When a diving case's lid is pressed in, a beam in the lid lands on two upright rails beside a computer. Design the rail.

- It stands on a 6 mm plywood deck, and its top must be 32 mm above the deck.
- The beam presses on the middle of its length with 850 N.
- Under the deck, steel flanges support it from 60 to 82 mm on both sides of the middle, with their webs at 61 mm. Between them nothing does.
- Computer and case wall leave 10.5 mm for its thickness.
- The deck's edge has two notches for locating it, each 30.2 mm long and 9 mm deep, centred 30 mm on both sides of the middle.
- It stays on the deck when the deck is lifted out.
- Dry inside, 0 to 45 °C. Two a year.

This is a short beam on edge. With the load in the middle and the webs of the supports 122 mm apart, the moment is 850 × 122 / 4 = 25.9 N m. A section 9 mm thick and 32 mm high has a modulus of 1,536 mm³, so the stress is 17 MPa. Birch plywood carries that, 9 mm fits the gap of 10.5 mm, and the rail glues well to a plywood deck.

The length is 164 mm, so that both ends cover the full width of the steel flanges.

Two tenons, 30 mm long, drop into the deck's notches. They are 5.7 mm deep in a 6 mm deck, so the rail bears on its long lower edge and the tenons never touch anything below. The upper corners are rounded to 3 mm. A laser cuts it in one pass.

CAD program (FreeCAD, mm):

```python
"""Deck rail. Stands on the deck, ahead of the notebook or behind it, and reaches up to the seam between the case's base and lid.
Drawn lying flat: y = 0 is the deck's upper face, +y points up, and the thickness runs along z."""

import FreeCAD as App
import Part
from FreeCAD import Vector

TUBE_D = 42  # outside of the tubes in the frame under the case
BEND_R = 24  # radius of that frame's bends; here it only sets the case's height
RAIL_Z = 151
TUBE_R = TUBE_D / 2
BEND_Z = RAIL_Z + BEND_R
BASE_DEPTH = 102
WALL = 4
RIB_H = 3
SEAM_Z = BEND_Z + TUBE_R + RIB_H + WALL + BASE_DEPTH
FLOOR_Z = SEAM_Z - BASE_DEPTH
FLOOR_T = 9
BRACE_H = 55
DECK_T = 6
DECK_RAIL_T, DECK_RAIL_L, TENON_Y, TENON_L = 9, 164, 30, 30
TRAY_Z = FLOOR_Z + FLOOR_T
DECK_Z = TRAY_Z + BRACE_H
NOTEBOOK_Z = DECK_Z + DECK_T

height = SEAM_Z - NOTEBOOK_Z
rail = Part.makeBox(DECK_RAIL_L, height, DECK_RAIL_T, Vector(-DECK_RAIL_L / 2, 0, 0))
top_corners = [
    e for e in rail.Edges
    if abs(e.CenterOfMass.y - height) < 1e-6 and abs(e.CenterOfMass.z - DECK_RAIL_T / 2) < 1e-6
]
rail = rail.makeFillet(3, top_corners)

tenon_h = DECK_T - 0.3
tenons = [
    Part.makeBox(TENON_L, tenon_h, DECK_RAIL_T, Vector(x - TENON_L / 2, -tenon_h, 0))
    for x in (-TENON_Y, TENON_Y)
]

result = rail.multiFuse(tenons).removeSplitter()
Part.show(result)
```
